This housing carries the motor and reduction gears of a robot vacuum's left side brush. The datum is the motor's face (z 0, rising toward the brush) and the brush's axis (x 0, y 0).

The motor centres on (-1.4, 9.1) with a 6.4 mm boss. Its two M3 holes, 17 mm apart and square to the line to the first gear, take 2 mm of screw at most. Gears turn on 2 mm pins: the first at (-13.7, 17.7), 24.7 across, from z 3; the second at (-16.8, 0), 29.6 across, from z 6.6; the output at (0, 0), 26.2 across, from z 11.2. Pin feet lie at z 1, 2.4 and 1. A lid closes the case at z 17.2, with 2.2 mm screws at (-30.5, 12) and (17.5, 4). Two chassis posts with 5.6 mm tips, at (-32, -18.5) and (-20, 37.5), have shoulders at z 18.2. A jammed brush gives 0.15 N m. Grease stays in, hair out; 100,000 a year.

One ABS moulding holds the motor and the feet of all three pins, so their places come from one mould. The tub follows the gears about 1 mm outside their tips, with 1.8 mm walls.

The motor's screws sit on pads that end at z 2.3. An M3 x 4 then enters the can by 1.7 mm, inside the 2 allowed.

The bosses for the first two pins end 0.2 mm below their gears and serve as thrust faces. Those pins fit loosely, since the lid traps their far ends. The output's pin has a straight, slightly tight hole 5 mm deep, because the lid can't reach it.

The rim rises 1 mm past the lid's inner face, so the lid lies in a rebate that keeps the grease in. Two ears, 1.8 mm thick, widen from the posts toward the case and fit the posts' tips with 0.2 mm of play. They spread the jam torque into the wall.

CAD program (CadQuery, mm):

```python
"""Left brush case."""

import math
import cadquery as cq

WALL = 1.8
DRAFT = 1.0
DEEP_DRAFT = 0.6
LEAD_IN = 0.4
PLAY = 0.2
CLEAR = 3.2
BOSS = 5.6
SMALL_PILOT = 1.75
SMALL_BOSS = 4.4
PILOT_L = 9.5
PINION_TEETH, GEAR_TEETH, BRUSH_TEETH = 12, 48, 36
MODULES = (0.5, 0.6, 0.7)
SHIFT = 0.3
FIRST_Z = 3.0
SECOND_Z = 6.6
CASE_DEPTH = 17.2
CASE_H = CASE_DEPTH + WALL
CASE_RIM = CASE_DEPTH + 1.0
GEAR_ROOM = 1.0
MOTOR_ROOM = 12.7
SCREW_ROOM = 3.8
PIN_D = 2.0
PIN_Z = (1.0, 2.4)
BRUSH_PIN_Z, BRUSH_PIN_SEAT = 1.0, 6.0  # a third pin is the brush gear's inner bearing
MOTOR_PILOT = 6.5
MOTOR_PITCH = 17.0
MOTOR_SEAT = 2.3
BRUSH_FOLD = (80, -35)  # directions from gear to gear
BRUSH_CASE_SCREWS = [(-30.5, 12), (17.5, 4)]
BRUSH_EARS = [(-32, -18.5), (-20, 37.5)]


def tan(angle):
    return math.tan(math.radians(angle))


def polar(r, angle, about=(0, 0)):
    return about[0] + r * math.cos(math.radians(angle)), about[1] + r * math.sin(math.radians(angle))


def bearing(a, b):
    return math.degrees(math.atan2(b[1] - a[1], b[0] - a[0]))


def belt(circles, grow=0):
    """The outline of a band drawn tight round circles (x, y, radius)."""
    ways = [polar(1, a) for a in range(360)]
    reach = [max(circles, key=lambda c: c[0] * way[0] + c[1] * way[1] + c[2]) for way in ways]
    ring = [c for c, before in zip(reach, reach[-1:] + reach) if c != before]
    leave = [
        bearing(a, b) - math.degrees(math.acos((a[2] - b[2]) / math.dist(a[:2], b[:2])))
        for a, b in zip(ring, ring[1:] + ring[:1])
    ]
    sketch = cq.Workplane("XY").moveTo(*polar(ring[0][2] + grow, leave[-1], ring[0]))
    for c, after, come, go in zip(ring, ring[1:] + ring[:1], leave[-1:] + leave, leave):
        middle = come + (go - come) % 360 / 2
        sketch = sketch.threePointArc(polar(c[2] + grow, middle, c), polar(c[2] + grow, go, c))
        sketch = sketch.lineTo(*polar(after[2] + grow, go, after))
    return sketch.close()


def tapered(outline, z0, z1, draft=DRAFT):
    """The outline, laid at z0 and extruded to z1; it narrows by the draft on the way."""
    solid = outline.extrude(abs(z1 - z0), taper=draft)
    if z1 < z0:
        solid = solid.mirror("XY")
    return solid.translate((0, 0, z0))


def cone(at, d, z0, z1, draft=DEEP_DRAFT):
    """A round core or post of diameter d at its tip z1, wider at its root z0."""
    return turned(at, [(0, z0), (d / 2 + abs(z1 - z0) * tan(draft), z0), (d / 2, z1), (0, z1)])


def turned(at, points):
    """A profile (radius, height) revolved about the vertical through a point."""
    return (
        cq.Workplane("XZ")
        .polyline(points)
        .close()
        .revolve(360, (0, 0, 0), (0, 1, 0))
        .translate((*at, 0))
    )


def bore(at, d, mouth, end, lead_in=LEAD_IN, draft=DEEP_DRAFT):
    """A cored hole of diameter d at its mouth, with a lead-in chamfer."""
    way = math.copysign(1, end - mouth)
    r = d / 2
    return turned(at, [
        (0, mouth),
        (r + lead_in, mouth),
        (r, mouth + way * lead_in),
        (r - abs(end - mouth) * tan(draft), end),
        (0, end),
    ])


def tip_radius(module, teeth):
    return module * (teeth / 2 + 1 + (SHIFT if teeth == PINION_TEETH else -SHIFT))


def centres(stage, teeth=GEAR_TEETH):
    return MODULES[stage] * (PINION_TEETH + teeth) / 2


def brush_train():
    second = (-centres(2, BRUSH_TEETH), 0)
    first = polar(centres(1), BRUSH_FOLD[0], second)
    return (0, 0), second, first, polar(centres(0), BRUSH_FOLD[1], first)


BRUSH_BOX = (brush_train(), BRUSH_TEETH, BRUSH_CASE_SCREWS)


def case_outline(gearbox, grow=0.0):
    train, teeth, screws = gearbox
    rooms = [
        tip_radius(m, z) + GEAR_ROOM
        for m, z in zip(reversed(MODULES), (teeth, GEAR_TEETH, GEAR_TEETH))
    ] + [MOTOR_ROOM]
    return belt([(*at, r) for at, r in zip(train, rooms)] + [(*at, SCREW_ROOM) for at in screws], grow)


def motor_turn(train):
    """The motor's two screws lie square to the first mesh."""
    return bearing(train[3], train[2]) + 90


def motor_screws(train):
    return [polar(way * MOTOR_PITCH / 2, motor_turn(train), train[3]) for way in (1, -1)]


def pin_seat(at, mouth, floor):
    """The blind hole in which one end of a gear pin is trapped."""
    return bore(at, PIN_D + 0.03 + 2 * abs(floor - mouth) * tan(DEEP_DRAFT), mouth, floor, 0.3)


def case_features(gearbox):
    """The tub that takes the motor, the gear pins and the lid's screws."""
    train, _, screws = gearbox
    _, second, first, motor = train
    seats = [(first, FIRST_Z - PLAY, PIN_Z[0]), (second, SECOND_Z - PLAY, PIN_Z[1])]
    case = (
        tapered(case_outline(gearbox, WALL), CASE_RIM, 0, DEEP_DRAFT)
        .cut(tapered(case_outline(gearbox), CASE_DEPTH, WALL, DEEP_DRAFT))
        .cut(tapered(case_outline(gearbox, WALL / 2), CASE_H, CASE_DEPTH))
    )
    for at, top, _ in seats:
        case = case.union(cone(at, SMALL_BOSS, 1, top))
    for at in screws:
        case = case.union(cone(at, SMALL_BOSS, 1, CASE_DEPTH))
    for at in motor_screws(train):
        case = case.union(cone(at, 2 * CLEAR, 1, MOTOR_SEAT))
    for seat in seats:
        case = case.cut(pin_seat(*seat))
    for at in screws:
        case = case.cut(bore(at, SMALL_PILOT, CASE_DEPTH, CASE_DEPTH - PILOT_L))
    pilot = cq.Workplane("XY").pushPoints([motor]).circle(MOTOR_PILOT / 2).extrude(WALL + 1)
    clearance = cq.Workplane("XY").pushPoints(motor_screws(train)).circle(CLEAR / 2).extrude(WALL + 1)
    return case.cut(pilot).cut(clearance)


def make_left_brush_case():
    middle = brush_train()[1]
    ears = cq.Workplane("XY")
    for at in BRUSH_EARS:
        ears = ears.add(tapered(belt([(*at, 5.2), (*middle, 8)]), CASE_RIM - WALL, CASE_RIM, 0))
    ears = (
        ears.combine()
        .cut(tapered(case_outline(BRUSH_BOX, WALL - 0.4), 0, CASE_H, 0))
        .cut(cq.Workplane("XY").pushPoints(BRUSH_EARS).circle((BOSS + PLAY) / 2).extrude(CASE_H))
    )
    return (
        case_features(BRUSH_BOX)
        .union(ears)
        # Seat of the pin that the brush gear runs on
        .union(cone((0, 0), SMALL_BOSS + 0.4, 1, BRUSH_PIN_SEAT))
        .cut(bore((0, 0), PIN_D - 0.02, BRUSH_PIN_SEAT, BRUSH_PIN_Z, 0.3, 0))
    )


result = make_left_brush_case()
```
